Operators load a rack of 50 cartridges on the bench, then drop it onto a machine's tray. You design the rack's floor. Datum: its centre and underside.

- The tray is 194 x 144 mm. Two 6 mm pins at x ±84, y 0 stand 10 mm above it; their last 7 mm taper to 2 mm. The rack must find them when set down 3 mm out of place, and must not jam.
- Cartridges of 16.5 mm stand on the floor. Some stand 10.5 mm either side of each pin. A white foam block, 212 x 134 mm and 30 mm high, is glued to the floor round them, centred.
- M4 screws from below hold posts at x ±106.5 and 0, y ±78. The corner ones also hold 16 mm feet.
- The rack's top plate is 248 x 172 mm.

Loaded, the rack weighs about 20 N. Users want to see spilt oil, which they wipe off with soapy water. Make 120 a year.

Clear cast acrylic shows spilt oil from below, once the rack is lifted off the tray; from above, the foam hides all but the rim and the empty places. The sheet is laser-cut to outline, 248 x 172 mm like the top plate. Soapy water doesn't harm it.

The thickness follows from the pins. The foam is glued over their holes, so the 10 mm pins must stay under the surface; 12 mm leaves 2.

One pin gets a round 6.2 mm hole, which fixes the rack's place. The other gets a slot, 6.2 wide and 8.2 long, pointing at the first. It stops rotation but forgives an error in pin spacing, so the rack can't jam. Both are countersunk by 1.5 mm below. With the pin's 2 mm tip, the rack catches from 3.6 mm aside.

The six screw holes are 4.5 mm, drilled in a jig. The corner feet hang 1.5 mm outside the tray's ends, so the floor lies flat on the tray.

CAD program (build123d, mm):

```python
"""Rack base."""

from typing import NamedTuple
from build123d import *

UP = (0, 0, 1)
SIDES = (-1, 1)
CUT = Mode.SUBTRACT
STANDING = (Align.CENTER, Align.CENTER, Align.MIN)
CLEARANCE = {3: 3.4, 4: 4.5, 5: 5.5, 6: 6.6}  # ISO 273, medium
COUNTERBORE = {3: 6, 4: 8, 5: 10, 6: 11}
BUTTON = "ISO7380"
SUNK = "ISO10642"


class Screws(NamedTuple):
    """Like screws of one joint: where their heads bear, the way they point, and what they clamp before the thread."""
    kind: str
    d: int
    length: float
    way: tuple
    grip: float
    seats: list

    @property
    def mouths(self):
        return [Vector(point) + Vector(self.way) * self.grip for point in self.seats]


def grid(a, b):
    return [(i * a, j * b) for i in SIDES for j in SIDES]


def both(half):
    return -half, half


def at(origin, z_dir, x_dir=None):
    return Location(Plane(origin=origin, x_dir=x_dir or ((0, 1, 0) if z_dir[0] else (1, 0, 0)), z_dir=z_dir))


RACK_PINS = [(0, y) for y in both(84)]
RACK_PIN_HOLE, RACK_PIN_SLOT, RACK_PIN_LEAD = 6.2, 2, 1.5
RACK_SIZE = (248, 172)
RACK_BASE_T = 12
CORNER_POSTS = grid(106.5, 78)
MIDDLE_POSTS = [(0, y) for y in both(78)]
RACK_FOOT_SCREWS = Screws(BUTTON, 4, 25, UP, RACK_BASE_T + 4, [(x, y, -4) for x, y in CORNER_POSTS])
RACK_BASE_SCREWS = Screws(BUTTON, 4, 20, UP, RACK_BASE_T, [(x, y, 0) for x, y in MIDDLE_POSTS])


def rounds(starts, way, d, length, mode=Mode.ADD):
    with Locations(*[at(start, tuple(way)) for start in starts]):
        Cylinder(d / 2, length, align=STANDING, mode=mode)


def drill(starts, way, d, depth):
    rounds(starts, way, d, depth, CUT)


def clearance_holes(screws, counterbore=0, depth=None):
    """Holes for the shanks, with countersinks, or counterbores that reach so far above the heads' seats."""
    drill(screws.seats, screws.way, CLEARANCE[screws.d], depth or screws.grip)
    if screws.kind == SUNK:
        with Locations(*[at(point, screws.way) for point in screws.seats]):
            Cone(1.12 * screws.d, screws.d / 2, 0.62 * screws.d, align=STANDING, mode=CUT)
    elif counterbore:
        drill(screws.seats, -Vector(screws.way), COUNTERBORE[screws.d], counterbore)


def plate(size, z=0, corner=2):
    with BuildSketch(Plane.XY.offset(z)) as sketch:
        RectangleRounded(size[0], size[1], corner)
    extrude(sketch.sketch, size[2])


hole, slot = (y for x, y in RACK_PINS)
with BuildPart() as base:
    plate((*RACK_SIZE, RACK_BASE_T), corner=4)
    clearance_holes(RACK_FOOT_SCREWS)
    clearance_holes(RACK_BASE_SCREWS)
    with BuildSketch():  # a hole and a slot for the tray's pins, both countersunk
        with Locations((hole, 0)):
            Circle(RACK_PIN_HOLE / 2)
        with Locations((slot, 0)):
            SlotCenterToCenter(RACK_PIN_SLOT, RACK_PIN_HOLE)
    extrude(amount=RACK_BASE_T, mode=CUT)
    chamfer([edge for edge in base.edges().group_by(Axis.Z)[0] if abs(edge.center().Y) < RACK_PIN_HOLE and abs(edge.center().X) < slot + RACK_PIN_HOLE], RACK_PIN_LEAD)

result = base.part
```
